If a robot carriage overruns its track, two hydraulic buffers at that end must stop it, and this piece holds them and closes the end. Take the frame's underside as height zero and the track's middle as width zero; the floor lies 15 mm lower. The frame offers M12 threads, 15 mm deep, at ±425 and heights 55 and 110. Each buffer has an M16 stud 15 mm long and must sit at ±405, height 217, pointing inward. It absorbs 540 J over a 50 mm stroke. The side covers to be closed off are 950 mm apart outside, and reach from 30 to 245 high. Yearly need: 600.

Each buffer pushes outward with 540 J / 0.05 m = 10.8 kN on average, 107 mm above the upper screws. That is 1.16 kN m of bending, so the plate's thickness matters more than its outline.

It is 15 mm S235, laser-cut and painted. Each push spreads at about 45° on its way down, and the plate's edge is only 70 mm to the side. So at the upper screw line some 177 mm of width carries it, or 163 mm with the hole taken off, at about 189 MPa. That is below the 235 MPa yield, but only by a fifth. A buffer's peak force lies above its average, so the surface near the screw may yield a little in a hard stop. The section as a whole gives way only at 2.2 kN m, nearly twice the load. The same 15 mm gives the buffer studs their full thread, so no nuts are needed behind.

Tipping about the lower edge, the upper screw on each side carries about 21 kN, which an M12 of class 12.9 bears. The outline is 950 × 221 mm, from 24 to 245 high, and covers the ends of the side covers. The corners are rounded by 3 mm.

The model, in CadQuery:

```python
"""End plate, drawn lying flat: x runs across the track, y is the height, and z = 0 lies against the frame."""

import cadquery as cq

CLEAR = {4: 4.5, 5: 5.5, 6: 6.6, 8: 9, 10: 11, 12: 13.5, 14: 15.5, 16: 17.5, 20: 22}
TRACK_WIDTH = 950
TRACK_TOP = 245
RAIL_Y = 405
END_SCREWS = [(y, z) for y in (-425, 425) for z in (55, 110)]
END_PLATE = 15
BUFFER_Z = 217
COVER_FOOT = 30


def end_plate_blank():
    return (
        cq.Workplane("XY")
        .center(0, (TRACK_TOP + COVER_FOOT - 6) / 2)
        .rect(TRACK_WIDTH, TRACK_TOP - COVER_FOOT + 6)
        .extrude(END_PLATE)
        .edges("|Z")
        .fillet(3)
    )


end = (
    end_plate_blank()
    .faces(">Z")
    .workplane(origin=(0, 0, END_PLATE))
    .pushPoints(END_SCREWS)
    .hole(CLEAR[12])
    # buffer threads, M16 through
    .faces(">Z")
    .workplane(origin=(0, 0, END_PLATE))
    .pushPoints([(-RAIL_Y, BUFFER_Z), (RAIL_Y, BUFFER_Z)])
    .hole(16)
)

result = end
```
